- Carries a motor shaft's front bearing and grease seal, between reducer and motor.
- Datum: the reducer ring's front face, z = 0; z points to the motor.
- Reducer ring: 110 mm outside; a pilot of 90 mm rises from its shoulder at z = -3 to z = 0. The shaft must run within 0.02 mm of this pilot's axis.
- Housing: bore 110 mm, shoulder at z = 4.
- Seal 25 × 35 × 4 at z = 0 to 4; ball bearing 25 × 37 × 7 at z = 5 to 12.
- Turning parts: up to z = -0.5 below; a 53 mm collar from z = 12.5 above. Windings from z = 10, outside 65 mm.
- Twelve M5 screws pass on a 100 mm circle, every 30° from 0°. Two countersunk M4 at 15° and 195°, entered from the motor side, hold the reducer together.
- Thrust 200 N toward the reducer; 2,500 rpm.
- 6,000 a year.

The shaft's position relative to the reducer decides the shape. A rim reaches 3 mm down over the reducer's pilot with an H6 bore of 90 mm, so bearing and reducer share one locating piece with no other fit between them.

The web is 4 mm thick and fills the space up to the housing's shoulder; the rim is 7 mm thick where the screws pass. A 43 mm hub leaves 3 mm of wall round the bearing. It stays well inside the windings and ends 0.5 mm short of the turning collar.

A lip 1 mm thick parts seal and bearing and takes the thrust. Its shear is 200 N / (π × 35 × 1 mm²) = 1.8 MPa.

The piece is round and needs close bores, so it is turned from 6061-T6 and then drilled. The M4 heads are countersunk flush, because the housing's shoulder lies on that face.

CAD program (CadQuery, mm):

```python
"""Large front flange. The reducer ring's front face, the brief's z = 0, lies at z = -10.2 here."""

import cadquery as cq

CLEARANCE = {4: 4.5, 5: 5.5}
SUNK_HEAD = 2.24  # ISO 10642: head over thread diameter
LEAD = 0.4  # lead-in chamfer
JOURNAL = 0.01  # the bearing's seat is so much tight on the diameter, and the rim so much loose in the housing on the radius
GEAR_SCREWS = 12
CARTRIDGE_ANGLES = (15, 195)  # two screws keep the reducer together and its holes in line until it is in the housing
REGISTER_H = 3
SEAL_W, SHOULDER_T = 4, 1

# The sizes of the large joint module. Its origin is where the axis z meets the side branch x; the output looks to -z.
nose_z = -59
gap = 13  # black, between two housings
# Keyhole coupling
recess = 4
flange_t = 5.5
spanner_gap = 5.5  # washer and head, a turn loose
face_z = nose_z - gap - recess
# Output bearing
bore_r = 55
cross_w = 17
cross_z = face_z + flange_t + spanner_gap
# Strain wave reducer
spline_w = 14
register_r = 45
cup_l = 23.8
gear_m, gear_r = 5, 50
cartridge_m = 4
cup_z = cross_z + cross_w
spline_z = cup_z + cup_l
front_z = spline_z + spline_w
web_z = front_z + 4
# Motor and its bearings
ball_r, ball_w = 18.5, 7
seal_r = 17.5
ball_z = front_z + SEAL_W + SHOULDER_T


def front_flange_profile():
    """Carries the shaft seal and the rotor's front bearing, and centres them on the circular spline itself"""
    rim, hub, top, lip, low = bore_r - JOURNAL, ball_r + 3, ball_z + ball_w, seal_r - 1, front_z - REGISTER_H
    seat = ball_r - JOURNAL / 2
    return [
        (seal_r, front_z + LEAD), (seal_r + LEAD, front_z),
        (register_r, front_z),
        (register_r, low + LEAD), (register_r + LEAD, low),
        (rim - LEAD, low), (rim, low + LEAD),
        (rim, web_z - LEAD), (rim - LEAD, web_z),
        (hub, web_z),
        (hub, top - LEAD), (hub - LEAD, top),
        (seat + LEAD, top), (seat, top - LEAD),
        (seat, ball_z),
        (lip, ball_z),
        (lip, front_z + SEAL_W),
        (seal_r, front_z + SEAL_W),
    ]


part = (
    cq.Workplane("XZ")
    .polyline(front_flange_profile())
    .close()
    .revolve(360, (0, 0, 0), (0, 1, 0))
)

# Through each ring of the reducer
part = (
    part.copyWorkplane(cq.Workplane("XY", origin=(0, 0, web_z)))
    # gear screws
    .polarArray(gear_r, 0, 360, GEAR_SCREWS)
    .hole(CLEARANCE[gear_m])
    # cartridge screws
    .polarArray(gear_r, CARTRIDGE_ANGLES[0], 360, len(CARTRIDGE_ANGLES))
    .cskHole(CLEARANCE[cartridge_m], SUNK_HEAD * cartridge_m, 90)
)

result = part
```
